In a sealed camera head, a small yoke with the camera turns endlessly about the head's axis. This part carries the yoke and lets its leads through. Positions run backward from the front face of the front bearing.

- Two ball bearings 8 x 16 x 5 mm sit side by side from 0 to 10 mm. Their inner rings are 10.5 mm across.
- The yoke's back is 3 mm thick, with a 7 mm bore through it; its rear face is at -1.5 mm.
- A gear with an 8 mm bore and a radial set screw sits from 10 to 22 mm.
- A slip ring's 3 mm rotor reaches forward to 18 mm, in a silicone sleeve 5.15 mm across that must be lightly squeezed. The slip ring's body begins at 26.8 mm.
- Leads of 1.4 and 1 mm pass through. In front, from -5.5 to -1.5 mm, a silicone bush keeps them off the edge of this part's bore. It is 5.15 mm across with a 4.1 mm hole, and must be lightly squeezed too.
- Torque: 0.3 N m at most.
- Yearly need: 150.

Everything here is round and on one axis, so I turn it from bar in a collet. Stainless 303 cuts well and stands up to the gear's set screw.

The bore is 5 mm right through. It squeezes the 5.15 mm sleeve and the bush a little, and the bush's hole, then about 3.9 mm, leaves ample room for both leads, 2.4 mm side by side. Outside, an 8 mm seat runs from the bearings through the gear to 23 mm, with a 1.5 mm wall, and ends 3.8 mm before the slip ring.

In front stands a 10.4 mm collar, 1.5 mm long. It spaces the yoke from the bearings and touches only the inner ring. The gear closes the stack from behind.

The 6.96 mm spigot fills the yoke's 3 mm back and is bonded there. At 0.3 N m the bond carries 86 N on about 55 mm², or 1.6 MPa, so it needs no pin. A small cone starts it into the bore.

The part in CadQuery (millimetres):

```python
"""Roll spindle. z runs backward, and the front face of the front bearing is at z = 21."""

import cadquery as cq

RUN = 0.04
ROLL_SEAT = (16, 21)
ROLL_D = 8
ROLL_SHOULDER_D = 10.4
SPINDLE_BORE = 5
SPIGOT_D = 7
YOKE_BASE = (16.5, 19.5)
SPINDLE_END = 44

_spigot = (SPIGOT_D - RUN) / 2
SPINDLE_PROFILE = [(SPINDLE_BORE / 2, YOKE_BASE[0]), (SPIGOT_D / 2 - 0.3, YOKE_BASE[0]), (_spigot, YOKE_BASE[0] + 0.5), (_spigot, YOKE_BASE[1]), (ROLL_SHOULDER_D / 2, YOKE_BASE[1]),
                   (ROLL_SHOULDER_D / 2, ROLL_SEAT[1]), (ROLL_D / 2, ROLL_SEAT[1]), (ROLL_D / 2, SPINDLE_END - 0.4), (ROLL_D / 2 - 0.4, SPINDLE_END), (SPINDLE_BORE / 2, SPINDLE_END)]

result = cq.Workplane("XZ").polyline(SPINDLE_PROFILE).close().revolve(360, (0, 0), (0, 1))
```
